- Job: close the rear of a chest of drawers and keep it square when it is pushed sideways.
- Datum: the middle of the chest's rear opening; x across, z up.
- Two sides, each 18 mm thick, with inner faces at x ±462. They can be grooved up to 9 mm deep to take this part.
- Three level panels, 18 mm thick, centred at z 0 and ±218.5. Their rear edges lie in one plane and bear on this part.
- The chest is 455 mm high. From the panels' rear edges to the rear of the sides there are 15 mm.
- The armoire above can tip forward. Each kilogram here adds about 5.5 Nm against that, so weight is welcome.
- Indoor air, 30% to 65% humidity. Quantity: 400 a year.

A plywood sheet is stiff in its own plane and keeps its size, so it can be glued in the sides' grooves and hold the case square. I make it 9 mm thick. That gives about 2.3 kg where weight helps, and still leaves nearly 6 mm of side behind the groove; 12 mm would leave under 3 mm.

The sheet is 941 × 455 mm, 1 mm shorter than the distance between the groove bottoms, so the second side can close on it. It stays a plain rectangle from the panel saw.

Nine countersunk holes, drilled in a jig, stand in three rows on the centre lines of the level panels, at x 0 and ±380. Screws of 3.5 × 30 mm reach 21 mm into the panels' edges and hold the case while the glue sets.

The model, in OpenSCAD:

```openscad
// Chest back, lying on its front face: x across, y down the chest's height, z toward the rear.

$fn = 96;

WIDTH = 960;
CHEST_H = 455;
PLY = 18;
HOUSING = 9;
INSIDE = WIDTH - 2 * PLY;
PANEL_L = INSIDE + 2 * HOUSING;
BACK_T = 9;
BACK_SCREW_D = 3.5;
BACK_SCREW_CLEAR = 4;
BACK_SCREW_X = [-380, 0, 380];
CHEST_ROWS = 3;
eps = 0.01;

function back_screws(height, rows) =
    [for (k = [0 : rows - 1], x = BACK_SCREW_X) [x, (height - PLY) * (k / (rows - 1) - 0.5)]];

// Through hole with a 90 degree countersink, its head at z = BACK_T
module screw_hole() {
    translate([0, 0, -eps])
        cylinder(d = BACK_SCREW_CLEAR, h = BACK_T + 2 * eps);
    translate([0, 0, BACK_T - BACK_SCREW_D])
        cylinder(r1 = 0, r2 = BACK_SCREW_D + eps, h = BACK_SCREW_D + eps);
}

module back(height, rows) {
    difference() {
        translate([-(PANEL_L - 1) / 2, -height / 2, 0])
            cube([PANEL_L - 1, height, BACK_T]);
        for (p = back_screws(height, rows))
            translate(p) screw_hole();
    }
}

back(CHEST_H, CHEST_ROWS);
```
